A gear spindle in a hand-worked hoist turns slowly in this bearing, under an estimated 11.6 kN at the rated load and four times that at most, and the force never points toward the sheave's axis. The bearing sits in a 22 mm bore in a 6 mm side plate and takes a 15.85 mm journal; the shoulder of the gear turns 3.3 mm outside the plate's outer face, and the cheek of the chain sheave 3.2 mm inside its inner face. It gets grease when the hoist is opened once a year, works from -30 to +45 °C, and is needed 12,000 times a year.

Pressure is the problem here, since the plate alone offers only 6 mm of length. I therefore use the room on both sides. A 3 mm flange lies outside, and the sleeve stands 2.7 mm out of the plate on the inside, 0.5 mm short of the sheave. Together that makes 11.7 mm, and 11,600/(16 × 11.7) = 62 MPa. Without the inner overhang it would be 81 MPa.

Aluminium bronze CuAl10 is strong enough for such pressure at slow, greased running. The bush is turned, with an outside 0.07 mm over its bore for a press fit. The 16 mm hole starts 0.15 mm over the journal, because pressing in closes it a little.

The 26 mm flange takes the end thrust of the gear and leaves it 0.3 mm of play. A grease groove, 3 mm wide and 0.7 mm deep, runs the full length. It belongs on the side toward the sheave's axis, where it takes no bearing area from the load.

The model, in OpenSCAD:

```openscad
// Gear bush.

$fn = 96;

PRESS = 0.07;
PLATE_T = 6;
BUSH_WALL = 3;
BUSH_FLANGE = 3;
BUSH_PROUD = 2.7;
SPINDLE_D = 16;

// The outside of a flanged bush; the flange bears at z = 0.
function bush_profile(bore, flange, length) =
    let (r = bore / 2 + BUSH_WALL + PRESS / 2)
    [
        [bore / 2 + BUSH_WALL + 2, -flange],
        [bore / 2 + BUSH_WALL + 2, 0],
        [r, 0],
        [r, length - 0.7],
        [r - 0.3, length]
    ];

GEAR_BUSH = bush_profile(SPINDLE_D, BUSH_FLANGE, PLATE_T + BUSH_PROUD);
GREASE_W = 3;
GREASE_R = SPINDLE_D / 2 + 0.7;  // a groove along the side that bears no load

module bored(profile, bore) {
    rotate_extrude()
        polygon(concat(
            [[bore / 2, profile[0][1]]],
            profile,
            [[bore / 2, profile[len(profile) - 1][1]]]
        ));
}

difference() {
    bored(GEAR_BUSH, SPINDLE_D);
    translate([GREASE_R / 2, 0, 0])
        cube([GREASE_R, GREASE_W, 30], center = true);
}
```
